Design the housing for the vertical steering pivot of a battery-driven warehouse robot; we need 300 a year. It is fixed in a steel base plate 7.94 mm thick with an 88.4 mm hole. Take the plate's underside as datum.

Two 30207 taper roller bearings have cups 72 mm across and 15 wide. The lower cup's back is 37 below the datum and faces up; the upper cup's back is 32 above and faces down. A 45 × 72 × 8 shaft seal sits below the lower bearing. The bearings must be greased in place, from the left.

The wheels push up with 1.5 kN. A side pull on the steering handle adds 200 N·m of bending. Below the plate, a swinging bracket passes 82 down and a fixed post stands 60 from the axis. Above it, there is a space 100 wide, and a cap turns 50 up. The floor is dusty.

The cups need round, coaxial seats, so I turn the housing from S355, which also welds well to the plate. It is 115 mm long. Welding can pull the seats out of round and out of line by more than their fit allows, so I first turn both to 71 mm only, and line-bore them to size once the housing is welded into the plate.

Below the plate it is 96 mm across and above it 88, so the step bears on the plate's underside. The wheels' upward thrust goes straight into the plate, and the weld holds the housing there against the bending.

Both seats are 71.94 mm, a firm press for the 72 mm cups, 0.06 mm tight. The lower one is 29 deep, for cup and seal; the upper is 17. Between them a 64 mm bore leaves shoulders of 4 mm, 69 apart. The 200 N·m puts at most 200 / 0.069 = 2.9 kN on each cup. The thinnest wall round a cup is 8 mm. An M6 hole on the left, 20 below the plate, lets grease into the space between the bearings.

CAD program (FreeCAD, mm):

```python
"""Kingpin housing. z = 0 is its lower end, 66.06 below the plate's underside, and +x is left. The constants ending in _Z, and UNDER_BASE, are heights above the floor."""

import FreeCAD as App
import Part
from FreeCAD import Vector

HEAVY = 7.94
BASE_Z = 373
UNDER_BASE = BASE_Z - HEAVY
HOUSING_Z = 299
LOWER_CUP_Z = 328
UPPER_CUP_Z = 397
NIPPLE_Z = 345
UP = Vector(0, 0, 1)
LEFT = Vector(1, 0, 0)


def turned(points):
    """A turned piece from half its section, given as (diameter, height) corners. A third number chamfers that corner."""
    corners = [Vector(0, p[0] / 2, p[1]) for p in points]
    section = []
    for i, p in enumerate(corners):
        if len(points[i]) == 3:
            for q in (corners[i - 1], corners[(i + 1) % len(corners)]):
                section.append(p + (q - p).normalize() * points[i][2])
        else:
            section.append(p)
    face = Part.Face(Part.makePolygon(section + section[:1]))
    return face.revolve(Vector(0, 0, 0), UP, 360)


step = UNDER_BASE - HOUSING_Z
lower_cup = LOWER_CUP_Z - HOUSING_Z
upper_cup = UPPER_CUP_Z - HOUSING_Z
top = upper_cup + 17

housing = turned([
    (96, 0, 1), (96, step, 1), (88, step), (88, top, 1),
    (71.94, top, 1), (71.94, upper_cup), (64, upper_cup, 1),
    (64, lower_cup, 1), (71.94, lower_cup), (71.94, 0, 1),
])
nipple_hole = Part.makeCylinder(6 / 2, 50, Vector(0, 0, NIPPLE_Z - HOUSING_Z), LEFT)

result = housing.cut(nipple_hole)
Part.show(result)
```
